- Job: sits on a robot's turning column and pushes a sliding stop block round the base. In an overrun it carries the whole blow.
- Datum: on the floor of a vertical slot in the column, midway between its two threads, facing outward.
- Slot: 60 mm wide, 28 mm deep, 106 mm high (from 51 mm below the datum to 55 above), in ductile iron. Two M20 threads lie 34 mm above and below the datum.
- Block: its striking plate stands 62 to 112 mm below the datum.
- Passage through the base: 36 mm wide, centred 58 mm out from the datum; its floor is 106 mm below. It curves round the column's axis, which stands 242 mm behind the datum.
- Outside the passage, nothing may hang more than 57 mm below the datum.
- Load: 85 kN sideways from the block, either way.
- Quantity: 200 a year.

The blow comes sideways and below the screws, so the screws shouldn't carry it in shear. The dog fills the 60 mm slot with 0.06 mm of play, and the slot's sides take the force and its tilt, at about 170 MPa on the worst edge. Two M20 screws keep the overhanging finger from prising it out: 85 x 44 / 30 = 125 kN for the pair.

A finger 30 mm thick reaches down into the 36 mm passage and stops 2 mm above its floor. It keeps the full 60 mm width in the direction of the blow: 85 kN on a 36 mm lever over 30 x 60² / 6 mm3 gives 170 MPa at the root. C45 bears that without hardening. An 11 mm radius eases the inner corner, where the finger leaves the body. The body tapers from 73 mm at the finger to 46 at the top. I mill it from the solid, lying on its side, since the whole outline is then one cut.

The part in OpenSCAD (millimetres):

```openscad
// Stop dog.

$fn = 96;

PLAY = 0.06;  // off the dog's width, so that it slides into the slot
CLEAR = 22;  // clearance hole of an M20 screw
eps = 0.01;

STOP_RADIUS = 300;
DOG_Y = 242;
DOG_SCREWS = [for (j = [-1, 1]) [0, j * 68 / 2]];
DOG_WIDE = 60;
FINGER = [for (side = [-1, 1]) STOP_RADIUS - DOG_Y + side * 15];
DOG = [[0, -51], [FINGER[0], -51], [FINGER[0], -104], [FINGER[1], -104], [FINGER[1], -51], [46, 56], [0, 56]];
DOG_SEAT = 34;
DOG_FILLET = 11;
COUNTERBORE = 33;

// Lays the XY plane on a face that looks along +y.
module left(y) {
    translate([0, y, 0]) rotate([-90, 0, 0]) children();
}

// The side view, with y to the right and z up; the inner corner at the finger is rounded.
module dog_outline() {
    centre = DOG[1] - [DOG_FILLET, DOG_FILLET];
    arc = [for (i = [0:$fn / 4]) let (a = 90 - i * 360 / $fn) centre + DOG_FILLET * [cos(a), sin(a)]];
    polygon(concat([DOG[0]], arc, [for (i = [2:len(DOG) - 1]) DOG[i]]));
}

module dog_cuts() {
    left(DOG_SEAT)
        for (p = DOG_SCREWS) translate(p) {
            // counterbores
            cylinder(d = COUNTERBORE, h = FINGER[1] - DOG_SEAT + eps);
            // screw holes
            translate([0, 0, -DOG_SEAT - eps]) cylinder(d = CLEAR, h = DOG_SEAT + 2 * eps);
        }
}

module dog() {
    difference() {
        rotate([90, 0, 90])
            linear_extrude(DOG_WIDE - PLAY, center = true)
                dog_outline();
        dog_cuts();
    }
}

dog();
```
